A painting robot's turret must be stopped at either end of its swing if control fails. This part is fixed to the turret and strikes a polyurethane buffer at each end.

- Datum: a vertical pad on the turret, 86 mm wide and 32 mm high, 261 mm from the swing axis. Three M16 threads lie in a level row at its mid-height, 28 mm apart.
- Buffers: 60 mm across. At contact, each face is centred 22 mm out from the pad, 17 mm below the threads and 47 mm from the centreline. The two faces spread outward, each 10° from the pad's normal.
- Load: 79 kN from one buffer, in a rare crash.
- Room: a ledge of the fixed base lies 55 mm below the threads. Below the pad, nothing may reach inward past its plane.
- Surroundings: overspray and thinner.
- Need: 200 a year.

The part is a solid block that turns a 79 kN blow into load on three screws. I saw it from C45 bar, 65 × 45 mm in section. Two mitre cuts at 10° make the flanks, so the buffers land flat and no milling is needed there.

The block is 86 mm wide at the pad and about 102 mm outside. It reaches 16 mm above the threads and 49 mm below. A buffer's lower edge is 47 mm down, so its full height is backed, and 6 mm remains above the ledge. The 45 mm thickness backs most of the buffer's width, at about 32 MPa.

If friction held nothing, the three M16 screws would see 79,000/(3 × 157) = 168 MPa in shear. The blow lands 17 mm below their row and twists the block, which raises the outer two to about 230 MPa. It also lands 22 mm out and leans 10° away from the pad, so it tips the block about the pad's far edge with some 3.0 kN m. Without preload, that pulls the screw nearest the buffer with about 190 MPa. Shear and pull together come to about 440 MPa, and screws of class 8.8 yield at 640 MPa. Their heads sit in 25 mm counterbores, 17 mm deep, and do not stand proud. The block is tumbled and painted.

The model, in CadQuery:

```python
"""Stop dog. The origin is at the middle screw, on the pad's plane; x points down and z points out from the pad."""

import math
import cadquery as cq

CLEAR = {3: 3.4, 4: 4.5, 5: 5.5, 6: 6.6, 8: 9, 10: 11, 12: 13.5, 16: 17.5}

STOP_SINK = (25, 17)  # for the M16 screws of the stops
DOG_HALF = 43
DOG_THICK = 45
DOG_TAPER = 10
DOG_PAD = 16
DOG_BOLTS = [(0, y) for y in (-28, 0, 28)]
DOG_DROP = 49

outer = DOG_HALF + DOG_THICK * math.tan(math.radians(DOG_TAPER))
dog = (
    cq.Workplane("YZ")
    .workplane(offset=-DOG_PAD)
    .polyline([(-DOG_HALF, 0), (DOG_HALF, 0), (outer, DOG_THICK), (-outer, DOG_THICK)])
    .close()
    .extrude(DOG_PAD + DOG_DROP)
    .copyWorkplane(cq.Workplane("XY", origin=(0, 0, DOG_THICK)))
    .pushPoints(DOG_BOLTS)
    .cboreHole(CLEAR[16], *STOP_SINK)
)

result = dog
```
